One of three feet on each turning frame of a walking robot stands directly behind that frame. Two brackets, screwed to the frame's flat back, hold this leg without any screw through it.

Heights are from the floor, widths from the leg's centre line:
- Frame back: flat, from 91 to 139 mm.
- Slot between the brackets: 10.5 mm wide.
- Pockets in the brackets, facing the frame: 2.38 mm deep, out to ±11.3 mm, from 101.9 to 128.1 mm high. The brackets can be pushed inward before they are tightened.
- The brackets' lower steps, at 95 mm, can take upward load.
- Load: 3.6 N upward at the foot.
- Floor: dry lino, wood or short carpet.

Two are needed each year.

The pockets are 2.38 mm deep, so 3/32 inch sheet fills them. Where the sheet runs thicker and holds a bracket off the frame, the wings are sanded to fit. It is acetal, laser-cut to the full outline, with no holes.

Buckling is the case to check. Below the brackets 95 mm of leg stands free. At 13 mm wide it buckles at about π² × 2800 × 14.6 / (4 × 95²) = 11 N, three times the load.

At 95 mm high the leg narrows to a 10 mm tongue that passes between the brackets. The shoulders this leaves bear on the brackets' steps and take the upward load. Two wings spread to 22.6 mm inside the pockets and keep the leg from dropping out. They are 25.6 mm high, with 0.3 mm of play above and below, so the shoulders meet first. Sideways there is no play, because each bracket is pushed against its wing. The foot's corners have a 6 mm radius.

The part in CadQuery (millimetres):

```python
"""Upright leg, drawn lying flat: x across it from its centre line, y up from the floor, z through its thickness."""

import cadquery as cq

MID_Z = 115  # middle of the frame's back over the floor
LEG_T = 2.38
NOSE_HALF = 20
UPRIGHT_W, UPRIGHT_FOOT_R = 13, 6
TONGUE_W, TONGUE_TIP_W = 10, 9.2
WING_Y = 11.3
WING_Z = 12.8
UPRIGHT_LEG = [(UPRIGHT_W / 2, 0, UPRIGHT_FOOT_R), (UPRIGHT_W / 2, MID_Z - NOSE_HALF, 0), (TONGUE_W / 2, MID_Z - NOSE_HALF, 0), (TONGUE_W / 2, MID_Z - WING_Z, 0.5),
               (WING_Y, MID_Z - WING_Z, 1), (WING_Y, MID_Z + WING_Z, 1), (TONGUE_W / 2, MID_Z + WING_Z, 0.5), (TONGUE_TIP_W / 2, MID_Z + NOSE_HALF, 0)]
UPRIGHT_LEG += [(-u, z, r) for u, z, r in reversed(UPRIGHT_LEG)]


leg = cq.Workplane("XY").polyline([c[:2] for c in UPRIGHT_LEG]).close().extrude(LEG_T)
for x, y, radius in UPRIGHT_LEG:
    if radius:
        leg = leg.edges(cq.selectors.NearestToPointSelector((x, y, LEG_T / 2))).fillet(radius)

result = leg
```
